The visible pole of a care robot is a cover round a 50 mm mast, and it moves with the robot's floating shell. It stands on a 63.8 mm spigot, 25 mm high, whose shoulder is 68 mm across; 581.9 mm above that seat begins a fixed head, also 68 mm across, which it must not touch, and a fixed 63.7 mm ring lies in its top 16 mm. Centred 447 mm above the seat, a button holder with a 132 × 36 mm face covers the front and reaches through to the mast with two 8 mm pins 104 apart and three nuts 22 mm across corners; the sleeve shifts up to 1.6 mm there, and people may push it with 43 N. It is painted together with an ABS dome, 50 a year.

ABS tube of 68 × 2 mm meets both ends without any turning: the outside is flush with neck and head, and the 64 mm bore fits over the spigot with room for glue and slides over the ring. Being the dome's own material, it takes the same filler and paint.

Sawn to 580.4 mm, it leaves a 1.5 mm gap under the head, which is set on a feeler gauge of that thickness. A gap of 0.5 mm would be enough for the swing, which lifts the sleeve's edge by 0.3 mm, but not for warmth: from its rubber mounts up, the shell is 1,020 mm of plastic beside an aluminium mast, and 10 K of warming raises the sleeve's top by 1,020 × 10 × (90 − 23) × 10⁻⁶ = 0.7 mm, which is 0.2 mm more than such a gap has. The 1.5 mm gap leaves 0.8 mm for the swing when warm.

One routed slot, 120 mm long and 28 wide with round ends, passes pins and nuts. It leaves 3 mm beside the nuts and 4 beyond the pins, more than the 1.6 mm of movement, and stays hidden behind the holder's face.

Strength is no issue. A 43 N push at mid-length bends the tube with 43 × 580/4 = 6,200 N mm, about 1 MPa in the full section.

CAD program (build123d, mm):

```python
"""Pole sleeve."""

from build123d import *

BOND = 0.1
POLE_D = 68
NECK_Z = 503
SEAM_Z = 1085
POLE_Z = NECK_Z + BOND
SEAM_GAP = 1.5  # room under the head for the swing and for warmth
BUTTON_Z = 950
SLEEVE_SLOT = (120, 28)
SLEEVE_WALL = 2
UP = (Align.CENTER, Align.CENTER, Align.MIN)


def radial(bearing, radius, z):
    """A place round the pole: Z points out, Y down."""
    return Rot(0, 0, bearing) * Pos(0, radius, z) * Rot(-90, 0, 0)


def round_bar(diameter, start, end, mode=Mode.ADD):
    with Locations((0, 0, min(start, end))):
        Cylinder(diameter / 2, abs(end - start), align=UP, mode=mode)


SLEEVE_L = SEAM_Z - SEAM_GAP - POLE_Z

with BuildPart() as sleeve:
    round_bar(POLE_D, 0, SLEEVE_L)
    Hole(POLE_D / 2 - SLEEVE_WALL)
    with BuildSketch(radial(0, 0, BUTTON_Z - POLE_Z)):  # behind the buttons' saddle
        SlotOverall(*SLEEVE_SLOT, rotation=90)
    extrude(amount=POLE_D, mode=Mode.SUBTRACT)

result = sleeve.part
```
